Shelf for three heated wax baths in a laboratory cabinet, above a row of reagent bottles. Datum: left side panel's inner face, the closed doors' inner face, and the level on which the baths stand; x right, y back, z up.

- The side panels are 707 mm apart.
- Baths, wax, their cover and a full waste tray weigh 30 kg together, spread over the width.
- Each bath has a foot at front and rear, held by an M4 screw from below: x = 133.5, 353.5 and 573.5; y = 34.5 and 277.5.
- Two magnetic catches, 14 mm high, hold the doors with 25 N each. Their backs lie at y = 23.5, and their M4 screws at z = -16; x = 237.5, 279.5, 427.5 and 469.5.
- Hoses rise behind the shelf, so it ends before y = 290.
- Bottles and hoses below need the room under z = -40.
- The baths work at 60 °C.
- 600 a year.

Thirty kilograms over a 707 mm span would fold a plain sheet, so the edges do the work. The shelf is 1.5 mm DC01, laser-cut and folded, welded to the side panels and powder coated with the cabinet.

The front edge is turned down 32 mm and the rear 22 mm. Together with the top they form a channel with I = 17,700 mm⁴, which sags 5 x 300 x 707³ / (384 x 210,000 x 17,700) = 0.4 mm. The flat sheet alone has 74 mm⁴, 240 times less. The bending stress is about 300 x 707 / 8 / 611 = 43 MPa.

The front lip is also the mounting face for the door catches. Their screws lie halfway down it, in 5.4 mm holes for pressed-in M4 nuts, so the catches are fitted from the front alone.

Flanges 30 mm deep at the ends are the weld faces. The bath feet have plain 4.6 mm holes under them. The shelf is 263 mm deep and ends at y = 286.5, which leaves the hoses their shaft.

The part in FreeCAD (millimetres):

```python
"""Wax shelf. The origin is the cabinet's front left corner, on the floor; the brief's datum lies at (1.5, 1.5, 490)."""

import FreeCAD as App
import Part
from FreeCAD import Vector

LEFT, RIGHT, FORE, AFT, DOWN, UP = (-1, 0, 0), (1, 0, 0), (0, -1, 0), (0, 1, 0), (0, 0, -1), (0, 0, 1)
W = 710
T = 1.5
CLEAR = 4.6
CLINCH = {4: (5.4, 7.9), 5: (6.4, 8.7)}  # shank and body of the clinch nuts, by their thread
SHELF_Z, SHELF_Y, SHELF_LIP = 490, (25, 288), 32
BATH_Y = (47, 268)
BATHS = [W / 2 + 220 * k for k in (-1, 0, 1)]
BATH_SCREWS = [(x, y, SHELF_Z - T) for x in BATHS for y in (BATH_Y[0] - 11, BATH_Y[1] + 11)]
CATCHES = [(W / 2 + x, SHELF_Y[0], 474) for x in (-95, 95)]
CATCH_SCREWS = [(x + dx, y - 2, z) for x, y, z in CATCHES for dx in (-21, 21)]


def block(a, b):
    """A box between two corners."""
    corner = Vector(min(a.x, b.x), min(a.y, b.y), min(a.z, b.z))
    return Part.makeBox(abs(b.x - a.x), abs(b.y - a.y), abs(b.z - a.z), corner)


def holes(points, d, axis=UP, reach=4):
    """Holes through whatever lies within reach of the points."""
    axis = Vector(axis)
    return [Part.makeCylinder(d / 2, 2 * reach, Vector(p) - axis * reach, axis) for p in points]


def pan(a, b, up, flanges, t=T):
    """A sheet between the outside corners a and b, with flanges {side: outside height} folded toward up at a radius of t; each laps those listed after it."""
    up, zone = Vector(up), 2 * t

    def inset(sides, by):
        low, high = Vector(a), Vector(b)
        for s in sides:
            if sum(s) < 0:
                low = low - Vector(s) * by
            else:
                high = high - Vector(s) * by
        return low, high

    def edge(corners, side):
        (p, q), out = corners, Vector(side)
        return [v + out * (max(p.dot(out), q.dot(out)) - v.dot(out)) for v in (p, q)]

    flat = inset(flanges, zone)
    sheet = block(flat[0], flat[1] + up * t)
    folds = []
    for k, (side, high) in enumerate(flanges.items()):
        out = Vector(side)
        p, q = edge(flat, side)
        centre, along = p + up * zone, q - p
        tube = Part.makeCylinder(zone, along.Length, centre, along).cut(
            Part.makeCylinder(t, along.Length, centre, along))
        folds.append(tube.common(block(p, q + up * zone + out * zone)))
        p, q = edge(inset(list(flanges)[:k], t + 0.2), side)
        folds.append(block(p + up * zone, q + up * high - out * t))
    return sheet.multiFuse(folds).removeSplitter()


shelf = pan((T, SHELF_Y[0], SHELF_Z), (W - T, SHELF_Y[1], SHELF_Z), DOWN, {LEFT: 30, RIGHT: 30, FORE: SHELF_LIP, AFT: 22})
shelf = shelf.cut(holes(BATH_SCREWS, CLEAR, reach=2))
shelf = shelf.cut(holes(CATCH_SCREWS, CLINCH[4][0], AFT))

result = shelf
Part.show(result)
```
